A space robot arm is picked up by this pin: steel snare wires in the station's large arm close round it, slide along it and pull on its head.

- Datum: the front face of the disc that the pin stands on. The disc has a central M16 thread, 20 mm deep.
- The snare needs a straight rod of 19 mm diameter, from no more than 75 mm out to 218 mm.
- A separate head, 32 mm across and 8 mm thick, sits on the end. Its M6 screw reaches 12 mm into the pin.
- Ramps stand round the pin and begin at a radius of 26 mm.
- A spacewalker may push sideways on the head with 978 N.
- The pin must be tightened from the front.
- Vacuum; one a year.

The rod's diameter is given, so its length under load settles the rest. A straight 19 mm rod would see 978 N x 226 mm at the disc, or 328 MPa, more than the 275 MPa at which titanium grade 2 yields. A cone therefore carries the root out to 44 mm. The rod begins 70 mm from the disc, where the stress is 978 x 156 / 673 = 227 MPa. The margin is thin but positive.

Aluminium 6061-T6 is about as strong, but the steel wires would wear it faster.

The 44 mm shoulder bears on the disc and stays 4 mm clear of the ramps. Under the side push it would tip over its edge if the M16 thread held it with only 10 kN, and its far side lifts at anything below 36 kN. That much would bring the 13 mm neck beside the thread to its yield, so the pin is tightened to 20 kN: more than half of the shoulder then stays pressed on the disc, and the neck sees about 200 MPa, twist included. This takes about 80 N m at a friction of 0.15. A hardened bar in the 8.2 mm cross hole, pulled at both ends, gives it from the front, before the ramps are screwed on: they would stop its swing.

The pin is turned between collet and centre, and the M6 thread for the head gives the centre its seat.

CAD program (FreeCAD, mm):

```python
"""Grapple pin. The disc's front face, the brief's datum, lies at z = 20; the head's end points to +z."""

import math
import FreeCAD as App
import Part
from FreeCAD import Vector

PITCH = {3: 0.5, 4: 0.7, 5: 0.8, 6: 1, 8: 1.25, 10: 1.5, 16: 2}
LEAD_IN = 0.5


def radial(angle, radius, z):
    """A place on a cylinder, whose z looks outward and whose x runs down the axis."""
    turn = App.Placement(Vector(0, 0, 0), App.Rotation(Vector(0, 0, 1), angle))
    return turn * App.Placement(Vector(radius, 0, z), App.Rotation(Vector(0, 1, 0), 90))


def broken(outline):
    """The corners (diameter, z) of a turned outline; a third number is a corner's chamfer."""
    points = []
    for before, here, after in zip(outline[-1:] + outline[:-1], outline, outline[1:] + outline[:1]):
        if len(here) == 2:
            points.append(here)
            continue
        for other in (before, after):
            share = here[2] / math.hypot((other[0] - here[0]) / 2, other[1] - here[1])
            points.append((here[0] + share * (other[0] - here[0]), here[1] + share * (other[1] - here[1])))
    return points


def half_section(outline):
    points = [Vector(d / 2, 0, z) for d, z in broken(outline)]
    return Part.Face(Part.makePolygon(points + points[:1]))


def drill(shape, place, d, depth):
    hole = Part.makeCylinder(d / 2, depth, Vector(0, 0, -depth))
    return shape.cut(hole.transformed(place.toMatrix()))


def tap(shape, place, m, depth, through=False):
    """A tapped hole; a blind one is drilled 2.5 pitches deeper than its thread."""
    shape = drill(shape, place, m, depth)
    if not through:
        shape = drill(shape, place, round(m - PITCH[m], 1), depth + 2.5 * PITCH[m])
    return shape


GRAPPLE_DISC_T = 20
GRAPPLE_PIN_D = 19
GRAPPLE_PIN_END = 238
GRAPPLE_CONE = (44, 70)
GRAPPLE_PIN_OUTLINE = [(0, 2), (16, 2, 1.5), (16, GRAPPLE_DISC_T - 4), (13, GRAPPLE_DISC_T - 4), (13, GRAPPLE_DISC_T), (GRAPPLE_CONE[0], GRAPPLE_DISC_T, LEAD_IN), (GRAPPLE_CONE[0], GRAPPLE_DISC_T + 25),
                       (GRAPPLE_PIN_D, GRAPPLE_DISC_T + GRAPPLE_CONE[1]), (GRAPPLE_PIN_D, GRAPPLE_PIN_END, LEAD_IN), (0, GRAPPLE_PIN_END)]

pin = half_section(GRAPPLE_PIN_OUTLINE).revolve(Vector(0, 0, 0), Vector(0, 0, 1), 360)
pin = tap(pin, App.Placement(Vector(0, 0, GRAPPLE_PIN_END), App.Rotation()), 6, 14)
pin = drill(pin, radial(0, GRAPPLE_CONE[0], GRAPPLE_DISC_T + 12), 8.2, 2 * GRAPPLE_CONE[0])  # for the bar that tightens it

result = pin
Part.show(result)
```
